- One pole of a robot's automatic charging contact. A spring shoe on the dock presses on it and wipes across it at each docking.
- Shoe: 30 mm wide, 14 high, 28 A at 48 V. The robot may park 25 off to either side and 3 up or down.
- It lies in a 2 deep recess in a plastic block. The second pole's middle is 32 above or below, and bare metal of the two must stay at least 8 apart.
- Two M5 countersunk screws, 60 apart on its long axis, hold it. Metal sleeves round them, 10 across, bear on its back and lead the current away.
- Indoor air, many dockings a day.
- 400 a year.

The shoe's reach gives the size. Sideways it needs 30 + 2 x 25 = 80, and upright 14 + 2 x 3 = 20, so I make the bar 90 x 22. With the other pole 32 away, 10 stay free between them.

Copper carries the current with ease: 28 A through 22 x 5 is about 0.25 A/mm², so heat doesn't set the thickness. The screws do. An M5 countersink is 2.9 deep, and in 5 mm it leaves solid metal under the head for the sleeve to bear on. The bar then stands 3 proud of its block, so the shoe touches copper and not plastic.

The screw heads lie flush, so a sliding shoe doesn't catch on them. The corners' radius of 5 rounds only the outline, and the front edges stand 3 proud: left square, they could catch a shoe that wipes in over one. So I round them to a radius of 1 all round, which leaves a flat of 88 x 20 for the 80 x 20 that the shoe needs. The outline is laser-cut from plate and countersunk, its front edges are rounded with a radius cutter, and it is then tumbled to take off the burrs.

CAD program (CadQuery, mm):

```python
"""Dock contact."""

import cadquery as cq

DOCK_L = 90
DOCK_W = 22
DOCK_T = 5
DOCK_R = 5
DOCK_EDGE_R = 1  # on the front edges, so that a shoe wipes in over them
DOCK_HOLE = 30
CLEAR = {3: 3.4, 4: 4.5, 5: 5.5, 6: 6.6, 8: 9, 10: 11, 12: 13.5}
SINK = {d: 2.24 * d for d in (3, 4, 5, 8)}


def sunk_holes(body, places, d):
    """Holes for ISO 10642 screws, whose heads lie flush at the places."""
    return body.faces(">Z").workplane().pushPoints(places).cskHole(CLEAR[d], SINK[d], 90)


contact = (
    cq.Workplane("XY")
    .box(DOCK_L, DOCK_W, DOCK_T, centered=(True, True, False))
    .edges("|Z")
    .fillet(DOCK_R)
    .faces(">Z")
    .edges()
    .fillet(DOCK_EDGE_R)
)
contact = sunk_holes(contact, [(s * DOCK_HOLE, 0) for s in (1, -1)], 5)

result = contact
```
